We need the cover that closes the underside of a small camera drone, below its video board. Datum: x from the centreline, y toward the tail, z up from the ground.

The lower shell's floor is at z 20.5 and its sides at x ±17.3. Each side has a notch in its lower edge, y -37 to -34.5 at the floor and narrower above, up to z 22.4. Behind y 3 the shell's own underside continues at z 11.3. There it offers two windows, x 2.8 to 7.2 on each side, y -2 to 5.1, z 12.4 to 14.1, which also cut through the underside of the battery bay. Its battery bay reaches down to z 12.6 from y -13.6 back. The board and the camera cable's loop reach down to z 13, and the board gives off up to 1.3 W.

In front, at y -41, a camera bracket passes through: a plate down to z 19.4, two tongues within x ±5.7 down to 18.3, and two beams at x 12.3 to 14.6 down to 16.8. The beams have 1.6 mm holes at (±12.6, -36.8), in round bosses 4.8 mm across that also end at z 16.8, in line with pilot holes in the floor. The camera's flat cable passes under the tongues, down to z 17.9. A knock on the camera can put 16 N on either hole. The cover comes off for service. 200,000 a year.

The cover has to come off with few screws and leave the board its air. It is an ABS moulding with 1.1 mm walls, a tray open at the top and at the tail end, drawn straight.

Two hooks at the tail reach 1.6 mm into the shell's windows, so only the front needs screws. Those two pass through bosses at (±12.6, -36.8) that end at z 16.8, under the bracket's beams, and so clamp bracket and cover together. The 2.7 mm heads sit in 3.2 mm counterbores under 1.1 mm of material: 16 N over π x 2.7 x 1.1 mm is 1.7 MPa. Ribs tie each boss to the side and front walls.

The floor's inside is at z 12.4, 0.2 mm below the battery bay. The front wall is notched round plate, tongues, cable and beams, with sides that lean 3.5 degrees so that the mould halves can shut there. A tab on each side enters the lower shell and keeps the rims in line. Five slots of 1.4 x 10 mm cool the board.

CAD program (build123d, mm):

```python
"""Belly."""

import math
from build123d import *

WALL = 1.1
DRAFT = 1
SHUT_OFF = 3.5  # lean of the steps and notches in a rim, where the mould's halves shut on each other
CORNER_R, ROOT_R = WALL / 2, 0.3  # inside corners between walls, and the roots of ribs and bosses
CLEAR = 1.6
SINK = 3
WAIST_X = 17.4
CHIN_Y, FLOOR_Z, BELLY_Z, BELLY_END = -41.1, 20.5, 11.3, 3
BELLY_TAB = (-37.6, -34.6, 22.3)
BELLY_SCREW = (12.6, -36.8)
BELLY_HOOK = (3, 7, 1.6)
CAMERA_AT = (0, -48, 19.4)
CHEEK_X = (11.9, 15.3)
BEAM_Z = -2.6
STOP_X = (3.3, 5.7)
CUT = Mode.SUBTRACT


def lean(height, draft=DRAFT):
    return height * math.tan(math.radians(draft))


def both(*shapes, about=Plane.YZ):
    return [s for shape in shapes for s in (shape, shape.mirror(about))]


def plan(points, inset=0, r=0):
    with BuildSketch() as sketch:
        turn = sum(a[0] * b[1] - a[1] * b[0] for a, b in zip(points, [*points[1:], points[0]]))
        Polygon(*(points if turn > 0 else points[::-1]), align=None)
        if inset:
            offset(amount=-inset, kind=Kind.INTERSECTION)
        if r:
            fillet(sketch.vertices(), r)
    return sketch.face()


def oblong(x0, x1, y0, y1, inset=0, r=0):
    return plan([(x0 + inset, y0 + inset), (x1 - inset, y0 + inset), (x1 - inset, y1 - inset), (x0 + inset, y1 - inset)], r=r)


def tapered(face, z0, z1, draft=DRAFT):
    """The face at height z0, leaning in on its way to z1."""
    solid = Solid.extrude(Pos(0, 0, z0) * face, (0, 0, z1 - z0))
    walls = [f for f in solid.faces() if abs(f.normal_at().Z) < 0.5]
    return solid.draft(walls, Plane((0, 0, z0), z_dir=(0, 0, z1 - z0)), draft) if draft else solid


def rib(x0, x1, y0, y1, z0, z1, draft=0.6):
    return tapered(oblong(x0, x1, y0, y1), z0, z1, draft)


def peg(x, y, z0, z1, d, draft=0.6):
    """A round boss or core pin: diameter d at z0, narrowing toward z1."""
    at, h = Plane((x, y, z0), x_dir=(1, 0, 0), z_dir=(0, 0, z1 - z0)), abs(z1 - z0)
    return Solid.make_cone(d / 2, d / 2 - lean(h, draft), h, at) if draft else Solid.make_cylinder(d / 2, h, at)


def footed(solid, point, normal=(0, 0, 1)):
    """A rib or boss with its root rounded into a patch of the flat wall that it stands on."""
    wall = Plane(point, z_dir=normal).location
    upright = wall.inverse() * solid
    box, more = upright.bounding_box(), ROOT_R + 0.1
    joined = upright + rib(box.min.X - more, box.max.X + more, box.min.Y - more, box.max.Y + more, 0, -WALL / 3, 0)
    face = joined.faces().filter_by(Plane.XY).filter_by_position(Axis.Z, -0.01, 0.01)[0]
    return wall * joined.fillet(ROOT_R, [e for e in face.inner_wires()[0].edges() if e.length > 2])


def along_x(points, x0=-60, x1=60):
    """An outline in y and z, drawn along x."""
    return Solid.extrude(Plane.YZ.offset(x0) * plan(points), (x1 - x0, 0, 0))


def belly_tab(play=0):
    y0, y1, z = BELLY_TAB
    return along_x([(y0 - play, FLOOR_Z - 1), (y1 + play, FLOOR_Z - 1), (y1 + play - 0.1, z + play), (y0 + 2 - play, z + play)], WAIST_X - WALL - 0.15 - play, WAIST_X - 0.1 + 4 * play)


def belly_skin(inset=0):
    x = WAIST_X - 0.1
    with BuildPart() as skin:
        add(tapered(oblong(-x, x, CHIN_Y, BELLY_END + 6, inset, 2 - inset), FLOOR_Z + inset, BELLY_Z + inset, 1.5))
        fillet(skin.faces().sort_by(Axis.Z)[0].edges(), CORNER_R if inset else 0.8)
        if not inset:
            split(bisect_by=Plane.XZ.offset(0.2 - BELLY_END), keep=Keep.TOP)
    return skin.part


def belly_notches():
    z = CAMERA_AT[2]
    return [rib(-CHEEK_X[1] - 0.3, CHEEK_X[1] + 0.3, CHIN_Y - 1, CHIN_Y + 3, FLOOR_Z + 1, z - 0.05, SHUT_OFF), rib(-STOP_X[1] - 0.5, STOP_X[1] + 0.5, CHIN_Y - 0.8, CHIN_Y + 3, z, z - 2.4, SHUT_OFF),
            *both(rib(CHEEK_X[0] + 0.05, CHEEK_X[1] - 0.15, CHIN_Y - 0.8, CHIN_Y + 3, z, z + BEAM_Z - 0.1, SHUT_OFF))]


def belly_sinks():
    return both(peg(*BELLY_SCREW, BELLY_Z - 1, CAMERA_AT[2] + BEAM_Z - WALL, SINK + 0.2))


def belly_vents():
    """They cool the video board."""
    return [tapered(oblong(x - 0.7, x + 0.7, -31, -21, r=0.6), BELLY_Z - 0.5, BELLY_Z + WALL + 0.5, 0) for x in (-11.5, -5.2, 0, 5.2, 11.5)]


floor, (x, y), end, tip, z = BELLY_Z + 0.4, BELLY_SCREW, BELLY_END - 0.2, BELLY_END + BELLY_HOOK[2], BELLY_Z + WALL + 0.05
hook = [(end - 1.6, floor), (end, floor), (end, z), (tip - 0.4, z), (tip, z + 0.3), (tip, z + WALL), (end - 1.5, z + WALL)]
seat = CAMERA_AT[2] + BEAM_Z
with BuildPart() as belly:
    add(belly_skin())
    add([belly_skin(WALL), *belly_notches()], mode=CUT)
    add(both(belly_tab()))
    add(both(footed(peg(x, y, floor, seat, SINK + 2.2), (0, 0, BELLY_Z + WALL)) & belly_skin(WALL / 2), along_x(hook, *BELLY_HOOK[:2])))
    add(both(rib(x, WAIST_X - 0.7, y - 1.5, y + 1.5, floor, seat - 1), rib(x - 1.5, x + 1.5, CHIN_Y + 0.6, y, floor, seat - 1)))
    add([*belly_sinks(), *both(peg(x, y, BELLY_Z, FLOOR_Z, CLEAR, 0))], mode=CUT)
    add(belly_vents(), mode=CUT)

result = belly.part
```
